Each end of a servo motor's laminated stator needs an insulator that guides and holds twelve coils of two 0.9 mm wires on a 220 V supply, at up to about 130 °C. The iron's end face is z = 0: bore 74 mm, outside 122 mm, twelve teeth 13 mm wide between radii of 39.5 and 53 mm, slot mouths 3 mm wide, and four 3 mm holes on a 114 mm circle, 90° apart and each in line with a tooth. Each coil starts 5 mm above the iron and rises to 8.5 mm at its inner end and 11.6 mm at its outer end; the part may stand 15 mm high, must clear a 72 mm rotor and the housing round it, whose bore is 120.5 mm at the narrower end, and is needed 20,000 times a year.

Twelve seats and twenty-four cheeks in one insulating piece call for injection moulding. PA6-GF30 V0 is stiff enough to bear winding tension and resists flame. At 130 °C it is near its long-term limit, so the heat test must confirm it.

A 2 mm ring repeats the iron's slots. On each tooth a saddle 5 mm high has 2 mm corner radii, so the wire does not bend over a sharp edge. The saddles are hollow underneath, which keeps their walls near 2 mm and limits sink marks.

Cheeks 9 mm high inside and 12 mm outside stand just above the coil at each end.

Four pegs enter the iron. They are 2.8 mm wide along their circle, which centres the ring within about 0.1 mm, but only 2 mm along the radius. The moulding can therefore shrink by about 0.3 mm in radius and still fit. The pegs would let it swell as much, but its 120 mm rim has only 0.25 mm all round in the narrower end of the housing. With the play in centring, it may swell by about 0.15 mm in radius before it can touch.

The part in FreeCAD (millimetres):

```python
"""End former. Insulates one end of the stack; z = 0 lies on the iron."""

import math
import FreeCAD as App
import Part
from FreeCAD import Vector

STATOR_BORE = 74
TEETH = 12
TOOTH_W, SHOE_BACK, SLOT_FLOOR, SLOT_MOUTH, SLOT_R = 13, 39.5, 53, 3, 0.8
PEG_PCD = 114
PEG_L = 3
PEG_ANGLE = 30
PEG_W, PEG_T, PEG_DRAFT, PEG_TIP_R = 2.8, 2, 1, 0.8  # wide along their circle, slim along the radius
FORMER_D, FORMER_BORE, FORMER_WALL = 120, 74.6, 2
SADDLE_H, SADDLE_R = 5, 2
OUTER_CHEEK, INNER_CHEEK = (22, 12), (16, 9)  # width, height


def tan(degrees):
    return math.tan(math.radians(degrees))


def turn(point, degrees):
    c, s = math.cos(math.radians(degrees)), math.sin(math.radians(degrees))
    return (point[0] * c - point[1] * s, point[0] * s + point[1] * c)


def circle_of(count, diameter, start=0):
    return [turn((diameter / 2, 0), start + 360 * k / count) for k in range(count)]


def outline(points, z=0):
    """A closed wire through (x, y) corners at height z; a third number rounds that corner."""
    corners = [Vector(p[0], p[1], z) for p in points]
    edges, ends = [], []
    for i, p in enumerate(points):
        here = corners[i]
        if len(p) > 2:
            before = (corners[i - 1] - here).normalize()
            after = (corners[(i + 1) % len(corners)] - here).normalize()
            half = before.getAngle(after) / 2
            reach = p[2] / math.tan(half)
            middle = here + (before + after).normalize() * (p[2] / math.sin(half) - p[2])
            ends.append((here + before * reach, middle, here + after * reach))
        else:
            ends.append((here, None, here))
    for i, (start, middle, end) in enumerate(ends):
        if middle is not None:
            edges.append(Part.Arc(start, middle, end).toShape())
        edges.append(Part.LineSegment(end, ends[(i + 1) % len(ends)][0]).toShape())
    return Part.Wire(edges)


def tapered_block(at, length, width, radius, height, taper):
    """Up from z = 0, centred on (at, 0), with rounded corners."""
    wires = []
    for z in (0, height):
        inset = z * tan(taper)
        x, y, r = length / 2 - inset, width / 2 - inset, radius - inset
        wires.append(outline([(at - x, -y, r), (at + x, -y, r), (at + x, y, r), (at - x, y, r)], z))
    return Part.makeLoft(wires, True, True)


def around(shape):
    """One copy of the shape for each tooth."""
    return [shape.rotated(Vector(0, 0, 0), Vector(0, 0, 1), 360 * k / TEETH) for k in range(TEETH)]


PEGS = circle_of(4, PEG_PCD, PEG_ANGLE)
SLOT_ANGLE = 180 / TEETH  # from a tooth to the middle of the next slot


def slot_side(inset=0.0):
    """Corners of one half of the slot that lies along +x: behind the shoe, at the tooth's root, in the middle of the floor."""
    flank, floor = TOOTH_W / 2 + inset, SLOT_FLOOR - inset
    return [turn((SHOE_BACK + inset, flank), -SLOT_ANGLE), turn((floor, flank), -SLOT_ANGLE), (floor / math.cos(math.radians(SLOT_ANGLE)), 0)]


def slot_corners():
    shoe, root, middle = slot_side()
    lip = (shoe[0] + (-SLOT_MOUTH / 2 - shoe[1]) * tan(SLOT_ANGLE), -SLOT_MOUTH / 2)
    half = [(STATOR_BORE / 2 - 1.5, -SLOT_MOUTH / 2), (*lip, SLOT_R), (*shoe, SLOT_R), (*root, SLOT_R)]
    return half + [(*middle, SLOT_R)] + [(p[0], -p[1], *p[2:]) for p in reversed(half)]


def former_peg():
    """Down from z = 0. Its ends centre and clock the former; its flats, toward +x and -x, leave room for shrinking and swelling."""
    y = (PEG_W - PEG_T) / 2
    wires = []
    for z in (-PEG_L, 0):
        r = PEG_T / 2 + z * tan(PEG_DRAFT)
        wires.append(Part.Wire([
            Part.Arc(Vector(r, y, z), Vector(0, y + r, z), Vector(-r, y, z)).toShape(),
            Part.LineSegment(Vector(-r, y, z), Vector(-r, -y, z)).toShape(),
            Part.Arc(Vector(-r, -y, z), Vector(0, -y - r, z), Vector(r, -y, z)).toShape(),
            Part.LineSegment(Vector(r, -y, z), Vector(r, y, z)).toShape(),
        ]))
    peg = Part.makeLoft(wires, True, True)
    return peg.makeFillet(PEG_TIP_R, [e for e in peg.Edges if abs(e.CenterOfMass.z + PEG_L) < 1e-4])


saddle = Part.makeBox(SLOT_FLOOR - SHOE_BACK + 1, TOOTH_W, SADDLE_H, Vector(SHOE_BACK - 0.5, -TOOTH_W / 2, 0))
saddle = saddle.makeFillet(SADDLE_R, [
    e for e in saddle.Edges
    if abs(e.CenterOfMass.z - SADDLE_H) < 1e-4 and abs(abs(e.CenterOfMass.y) - TOOTH_W / 2) < 1e-4
])
cheeks = []
for (width, height), at in ((OUTER_CHEEK, SLOT_FLOOR + FORMER_WALL / 2), (INNER_CHEEK, SHOE_BACK - FORMER_WALL / 2)):
    cheeks.append(tapered_block(at, FORMER_WALL, width, 0.5, height, 1))
tooth = saddle.multiFuse(cheeks).removeSplitter()
hollow = tapered_block((SHOE_BACK + SLOT_FLOOR) / 2, SLOT_FLOOR - SHOE_BACK, TOOTH_W - 2 * FORMER_WALL, 1, SADDLE_H - FORMER_WALL, 3)

former = Part.makeCylinder(FORMER_D / 2, FORMER_WALL).cut(Part.makeCylinder(FORMER_BORE / 2, FORMER_WALL))
slot = Part.Face(outline(slot_corners())).extrude(Vector(0, 0, FORMER_WALL))
former = former.cut(around(slot)).rotated(Vector(0, 0, 0), Vector(0, 0, 1), SLOT_ANGLE)
former = former.multiFuse(around(tooth)).removeSplitter()
former = former.cut(around(hollow))

peg = former_peg()
pegs = []
for k, (x, y) in enumerate(PEGS):
    rotation = App.Rotation(Vector(0, 0, 1), PEG_ANGLE + 360 * k / len(PEGS))
    pegs.append(peg.transformed(App.Placement(Vector(x, y, 0), rotation).toMatrix()))
former = former.multiFuse(pegs).removeSplitter()

result = former
Part.show(result)
```
